Two robot arms stand 850 mm apart on a bed made of two identical members laid side by side; design that member, for 300 a year. It crosses two rails 1,090 mm apart, each 40 mm wide with a top slot for M8 nuts, and its top must lie 40 mm above them. Each arm's foot plate is 309 mm long across the bed and 228 mm wide. Measured from the member's centre, M8 screws come down at 425 ± 30 mm along it, in rows 60 mm either side of its centreline, when it lies in front, and at 425 ± 70 mm, in one row 20 mm off the centreline, when it lies behind. An arm with its load weighs 21 kg and can put about 120 N m into its foot in any direction.

A bed about as deep as the 309 mm foot plate takes all its screws, so each member is a 160 × 40 mm profile, 320 mm together. Its four top slots lie 20 and 60 mm either side of the centreline, which is where both patterns of foot screws fall. One piece therefore serves in front and behind, and the slots let an arm be shifted sideways.

The second moment about the flat axis is about 440,000 mm⁴. If one beam took the whole 120 N m, the stress would be 120,000 × 20 / 440,000 = 5.5 MPa; stiffness matters here more than strength.

The profile is sawn to 1,200 mm, drilled and anodised. Four 9 mm holes, 545 mm from the middle and 60 mm off the centreline, take M8 screws into the rails. Their 17 mm counterbores go 13 mm deep, through the slots to the solid core, so tightening can't bend the slot lips and no head stands above the bed.

The model, in FreeCAD:

```python
"""Beam."""

import FreeCAD as App
import Part
from FreeCAD import Vector

PROFILE = 40
BEAM_LENGTH = 1200
BEAM_SLOTS = 4
RAIL_X = 545
BOLT_SEAT = (17, 13)  # counterbore for a washer on the solid core, under the slot: diameter, depth
X = Vector(1, 0, 0)
Z = Vector(0, 0, 1)
CLEAR = {2: 2.2, 2.5: 2.7, 3: 3.4, 4: 4.5, 6: 6.6, 8: 9}


def prism(points, length):
    """A bar along X, centred on the origin, with its section given as (y, z) points."""
    corners = [Vector(-length / 2, y, z) for y, z in points]
    return Part.Face(Part.makePolygon(corners + corners[:1])).extrude(X * length)


def slotted_bar(slots, length):
    """A profile of the 40 series with slots of 8."""
    slot = [(-4, 21), (-4, 15.5), (-10, 15.5), (-10, 13), (-4.5, 7.5), (4.5, 7.5), (10, 13), (10, 15.5), (4, 15.5), (4, 21)]
    cavity = [(7, 17), (-7, 17), (-7, 12), (-13, 6), (-13, -6), (-7, -12), (-7, -17), (7, -17), (7, -12), (13, -6), (13, 6), (7, 12)]
    cells = [(k - (slots - 1) / 2) * PROFILE for k in range(slots)]
    width = slots * PROFILE
    through = length + 2

    bar = Part.makeBox(length, width, PROFILE, Vector(-length / 2, -width / 2, -PROFILE / 2))
    bar = bar.makeFillet(3, [e for e in bar.Edges if abs(e.Length - length) < 1e-6])

    tools = []
    for y, a in [(y, a) for y in cells for a in (0, 180)] + [(cells[0], 90), (cells[-1], -90)]:
        groove = prism(slot, through)
        groove.rotate(Vector(0, 0, 0), X, a)
        groove.translate(Vector(0, y, 0))
        tools.append(groove)
    for y in cells:
        tools.append(Part.makeCylinder(3.4, through, Vector(-through / 2, y, 0), X))
    for y in cells[1:]:
        tools.append(prism(cavity, through).translated(Vector(0, y - PROFILE / 2, 0)))
    return bar.cut(tools)


def through_bolts(across_bar):
    tools = []
    for x in (-RAIL_X, RAIL_X):
        for y in across_bar:
            for d, depth in ((CLEAR[8], PROFILE + 0.1), BOLT_SEAT):
                tool = Part.makeCylinder(d / 2, depth + 0.01, Vector(x, y, PROFILE / 2 - depth), Z)
                tool.rotate(Vector(x, y, 0), Z, 20)
                tools.append(tool)
    return tools


slots = BEAM_SLOTS
length = BEAM_LENGTH
holes = through_bolts((-1.5 * PROFILE, 1.5 * PROFILE))

bar = slotted_bar(slots, length)

result = bar.cut(holes).removeSplitter()
Part.show(result)
```
